Under each folding wing of the spray boom a manifold feeds four nozzle valves; that makes four manifolds a year. The valves sit 114 mm apart, and a hose connection sits midway between the inner two.

Valves and hose connection are bought split clamps, 26 mm wide, for 7/8 inch (22.225 mm) tube. Each has a 9.2 mm spigot that enters the tube, ringed by a 14 mm seal, and all face the same way. Bought compression caps close the ends: each swallows 26 mm of tube and adds 6 mm beyond it.

Pressure is 2.8 bar and flow 0.8 L/min. The liquid is herbicide, and it may stand inside overnight. Measured from the middle of the valve row, the wing gives 235 mm toward its hinge and 225 mm toward its tip, caps included.

The clamps settle the outside diameter, which leaves material, wall and length. I use 304 stainless tube because herbicide stands in it and a painted or plated bore could not be checked. The wall is 1.6 mm. Pressure needs little of that: 0.28 MPa x 22.2 / (2 x 1.6) is about 2 MPa. The rest gives the clamps and the caps' grip rings something firm to hold.

The tube runs 40 mm past each outer valve. Half a clamp takes 13 mm and the cap 26, so 1 mm remains between them. That makes it 422 mm long, or 434 with caps, which fits under the wing.

Five 9.5 mm ports are drilled through one wall in a single line: at 57 and 171 mm on each side of the middle for the valves, and at the middle for the hose. They pass the spigots with 0.3 mm of play and stay well inside the 14 mm seals.

CAD program (CadQuery, mm):

```python
"""Wing pipe."""

import cadquery as cq

VALVE_PITCH = 114
WING_VALVES = 4
PIPE_D, PIPE_WALL, PIPE_PORT, PIPE_END = 22.225, 1.6, 9.5, 40  # clamp-on nozzle bodies take a 3/8 inch port
WING_PORTS = [0]


def valve_places(count):
    return [(k - (count - 1) / 2) * VALVE_PITCH for k in range(count)]


count = WING_VALVES
ports = WING_PORTS

half = valve_places(count)[-1] + PIPE_END
pipe = (
    cq.Workplane("YZ", origin=(-half, 0, 0))
    .circle(PIPE_D / 2)
    .circle(PIPE_D / 2 - PIPE_WALL)
    .extrude(2 * half)
)
drills = (
    cq.Workplane("XZ")
    .pushPoints([(x, 0) for x in valve_places(count) + ports])
    .circle(PIPE_PORT / 2)
    .extrude(PIPE_D)
)

result = pipe.cut(drills)
```
